In a small greased gearbox, one double gear passes the drive from an intermediate pinion to the output gear. It turns freely on a fixed 2 mm steel pin. Heights z are along the pin from the gearbox middle. Both mating gears turn on one axis 11.25 mm away, with module 0.5 and 20° pressure angle.

- Driven by: 18 teeth, no shift, z = -4.8 to -2.3.
- Drives: 32 teeth, shift -0.25, z = -7.7 to -5.2, loaded with up to 0.1 N m.
- Above the 18-tooth pinion a gear 18.8 mm across begins at z = -2.3.
- End stops on the pin: a housing face at z = -7.8, and another gear's end, 5.9 mm across, at z = -2.95.

The car makes 125 wheel turns a minute at most. Yearly need: 120,000.

The centre distance fixes the teeth: 11.25 mm at module 0.5 means 45 in each pair, so this gear has 27 and 13. Both sets are moulded in one piece of acetal, which runs on steel with little friction and needs no bush. The bore is 2.08 mm.

Thirteen plain teeth would be slightly undercut. A shift of +0.25 cures that and matches the -0.25 of the mating gear.

The pinion is 2.9 mm long and covers the output gear's full 2.5 mm. At 0.1 N m its teeth carry 0.1 / 0.008 = 12.5 N, roughly 30 MPa at the root. The wheel sees less than half that force, so 1.7 mm of width is enough. Its top at z = -3.1 stays 0.8 mm under the large neighbour.

The mould is fed in a ring-shaped well 0.4 mm deep in the wheel's free face. The well lies outside the 5.9 mm end stop, so the gate stub never rubs.

CAD program (build123d, mm):

```python
"""Second gear."""

from math import acos, cos, degrees, pi, radians, sin, tan
from build123d import *

MODULE, PRESSURE_ANGLE, BACKLASH = 0.5, 20, 0.08
SECOND_WHEEL = (27, 0, 1, 1.25)
SECOND_PINION = (13, 0.25, 0.95, 1.25)
PIN_D = 2
GEAR_BORE = PIN_D + 0.08
STACK_Z0 = -7.7
SECOND_STEP = -4.8
SECOND_TOP = -3.1
COLLAR_D = 6.6
GATE_WELL_W, GATE_WELL_DEPTH = 2, 0.4  # one ring, from COLLAR_D outward and so outside the 5.9 mm end stop, where the gate stub runs free
GATE_WELL_R = (COLLAR_D + GATE_WELL_W) / 2
BOX_W = 18.6


def polar(r, angle):
    return r * cos(radians(angle)), r * sin(radians(angle))


def half_tooth(gear, r):
    """Half the angle, in degrees, that an involute tooth takes up at radius r."""
    teeth, shift = gear[:2]
    alpha = radians(PRESSURE_ANGLE)
    base = MODULE * teeth / 2 * cos(alpha)
    thick = MODULE * (pi / 2 + 2 * shift * tan(alpha)) - BACKLASH / 2
    at = acos(min(base / r, 1))
    return degrees(thick / (MODULE * teeth) + tan(alpha) - alpha - tan(at) + at)


def tip_radius(gear):
    return MODULE * (gear[0] / 2 + gear[1] + gear[2])


def spur(gear):
    """Outline of a spur gear; its first tooth points along +X."""
    teeth, shift, _, dedendum = gear
    root, tip = MODULE * (teeth / 2 + shift - dedendum), tip_radius(gear)
    start = max(root, MODULE * teeth / 2 * cos(radians(PRESSURE_ANGLE)))
    flank = [(r, half_tooth(gear, r)) for r in (start, (start + tip) / 2, tip)]
    foot, pitch = flank[0][1], 360 / teeth
    with BuildSketch() as outline:
        with BuildLine():
            for k in range(teeth):
                at = k * pitch
                for s in (-1, 1):
                    ThreePointArc(*[polar(r, at + s * half) for r, half in flank])
                    if start > root:
                        Line(polar(root, at + s * foot), polar(start, at + s * foot))
                Line(polar(tip, at - flank[-1][1]), polar(tip, at + flank[-1][1]))
                Line(polar(root, at + foot), polar(root, at + pitch - foot))
        make_face()
    return outline.sketch


def gate_well(face_z):
    """Section of a shallow ring in a gear's upper face."""
    with BuildSketch(Plane.XZ) as section:
        with Locations((GATE_WELL_R, face_z)):
            Trapezoid(GATE_WELL_W, GATE_WELL_DEPTH, 60, rotation=180, align=(Align.CENTER, Align.MIN))
    return section.sketch


with BuildPart() as gear:
    extrude(Pos(Z=STACK_Z0) * spur(SECOND_PINION), amount=SECOND_STEP - STACK_Z0)
    extrude(Pos(Z=SECOND_STEP) * spur(SECOND_WHEEL), amount=SECOND_TOP - SECOND_STEP)
    revolve(gate_well(SECOND_TOP), axis=Axis.Z, mode=Mode.SUBTRACT)
    Cylinder(GEAR_BORE / 2, BOX_W, mode=Mode.SUBTRACT)

result = gear.part
```
